- Closes the back of a guide box, holds its two side plates at the right distance and carries the lifting drive.
- Datum: the box's centre line seen from behind, and the top of the base it stands over.
- Side plates: inner faces 150 mm apart. Shims of 0.3 to 0.8 mm between the guide blocks and these faces, chosen at assembly, set the fit of the guides. Their M8 screws enter at heights 32.5, 102.5, 172.5 and 242.5 mm. They have seats for 8 mm pins at 67.5 and 207.5 mm. The box is 275 mm high.
- Drive: its axis lies 8.5 mm left of centre, at height 137.5 mm. A 57 mm pinion passes through and may shift 1 mm. Four M8 screws hold the drive from behind, ±42 mm across and ±77 mm up from the axis.
- Inside: the ram that the drive lifts. Its rack runs 6 mm from this plate's inner face. Only the pinion holds the ram up; a 12 mm pin through a side plate locks it when the drive is off.
- Load: 1,100 N at the pinion's teeth.
- The user fixes cable brackets near the top.
- 150 a year, in coolant mist.

One dimension matters most here: the 150 mm width. Both side plates clamp against these edges, so I mill the two edges parallel. The shims take up small errors of the width, so ±0.1 mm is close enough. They are evenly thick and can't take up a taper, which would make the guides bind, so the edges must be parallel within 0.03 mm.

I use 15 mm 6061-T6, 275 mm high, anodised. Each edge has four M8 threads 22 mm deep, and two 8 mm pins pressed 12 mm in. The screws only clamp; the pins keep both walls at the same height and square.

The pinion hole is 72 mm wide. That leaves 7.5 mm round a 57 mm pinion, enough to pass it through and shift it for meshing. The drive's four M8 threads go right through, and the screws fill 13 mm of them, over one and a half diameters in aluminium. They can be reached with the box closed. Lock the ram with its pin before loosening them, or it falls.

Two M6 threads 30 mm apart, at height 255 mm, take the brackets above the drive. They too go right through, so the brackets' screws may enter 15 mm at most: longer ones can strike the moving rack.

The part in CadQuery (millimetres):

```python
"""Rear plate, lying on its inner face: x is across as seen from behind, y is the height, and z points to the drive."""

import math
import cadquery as cq

CORE = {5: 4.2, 6: 5, 8: 6.8, 10: 8.5}  # tap drills
TAP_DEEP = 22  # M8 threads in the edges
TAP_RUNOUT = 3  # the tap drill goes this much deeper
DOWEL_D, DOWEL_L, DOWEL_OUT = 8, 20, 8  # ISO 2338 pins, and how far they stand out
DOWEL_TIGHT = 7.98
DOWEL_PILOT, REAM_RUNOUT = 7.8, 0.5  # drilled so before reaming, and this much deeper
EDGE, CORNER_R = 0.5, 1  # broken edges and lead-ins; the corners of plates
PLATE = 15
BLOCK_H = {"X": 30, "Z": 28}
MODULE = 2
HELIX = 19 + 31 / 60 + 42 / 3600  # right hand on the rack, left hand on the pinion
TOOTH_PITCH = math.pi * MODULE / math.cos(math.radians(HELIX))
RACK_PITCH_LINE = 22
PINION_TEETH = 25
PINION_R = PINION_TEETH * TOOTH_PITCH / (2 * math.pi)
PINION_PASS = 72  # hole that the pinion goes through
DRIVE_SCREWS = [(x, y) for x in (-42, 42) for y in (-77, 77)]
BOX_H = 275
BOX_SCREWS = [BOX_H / 2 + 70 * (k - 1.5) for k in range(4)]
BOX_DOWELS = [BOX_H / 2 + y for y in (-70, 70)]  # pins into both side plates
SHIM_T = 0.5
FIXING_PITCH = 30  # pairs of M6 for the brackets of the buyer's cable chains, switches and flags
REAR_FIXING_Z = 255
RAM_W = 100
RAM_SEAT_DEEP = 3.5
Z_RACK_BACK_X = -40
DOWEL_IN = DOWEL_L - DOWEL_OUT
SEAT_R = RAM_W / 2 - RAM_SEAT_DEEP  # the rails' seats from the ram's middle
BOX_INNER = SEAT_R + BLOCK_H["Z"] + SHIM_T
MESH = RACK_PITCH_LINE + PINION_R  # from the rack's back to the pinion's axis
Z_DRIVE_X = Z_RACK_BACK_X + MESH


def row(count, pitch):
    """Places along a line, centred on zero."""
    return [(k - (count - 1) / 2) * pitch for k in range(count)]


FIXING = row(2, FIXING_PITCH)
REAR_DRIVE = (-Z_DRIVE_X, BOX_H / 2)  # as seen from behind
REAR_DRIVE_HOLES = [(REAR_DRIVE[0] + x, REAR_DRIVE[1] + y) for x, y in DRIVE_SCREWS]
REAR_FIXINGS = [(x, REAR_FIXING_Z) for x in FIXING]


def tap(body, points, size, deep=None):
    """Tapped holes; through, if no depth is given."""
    body = body.pushPoints(points).hole(size, deep)
    if deep:
        body = body.pushPoints(points).hole(CORE[size], deep + TAP_RUNOUT)
    return body


def ream(body, points, d, deep):
    """Blind dowel holes with a lead-in."""
    return (
        body.pushPoints(points)
        .cskHole(d, DOWEL_D + 2 * EDGE, 90, deep)
        .pushPoints(points)
        .hole(DOWEL_PILOT, deep + REAM_RUNOUT)
    )


top = cq.Workplane("XY", origin=(0, 0, PLATE))
plate = (
    cq.Workplane("XY")
    .box(2 * BOX_INNER, BOX_H, PLATE, centered=(True, False, False))
    .edges("|Z")
    .fillet(CORNER_R)
    .copyWorkplane(top)
    .pushPoints([REAR_DRIVE])
    .hole(PINION_PASS)
    .faces("<Z or >Z")
    .edges()
    .chamfer(EDGE)
    .copyWorkplane(top)
)
plate = tap(plate, REAR_DRIVE_HOLES, 8)
plate = tap(plate, REAR_FIXINGS, 6)

for side in (-1, 1):
    # local x runs up the plate's height
    edge = cq.Plane(origin=(side * BOX_INNER, 0, PLATE / 2), xDir=(0, 1, 0), normal=(side, 0, 0))
    plate = plate.copyWorkplane(cq.Workplane(edge))
    plate = tap(plate, [(y, 0) for y in BOX_SCREWS], 8, TAP_DEEP)
    plate = ream(plate, [(y, 0) for y in BOX_DOWELS], DOWEL_TIGHT, DOWEL_IN)

result = plate
```
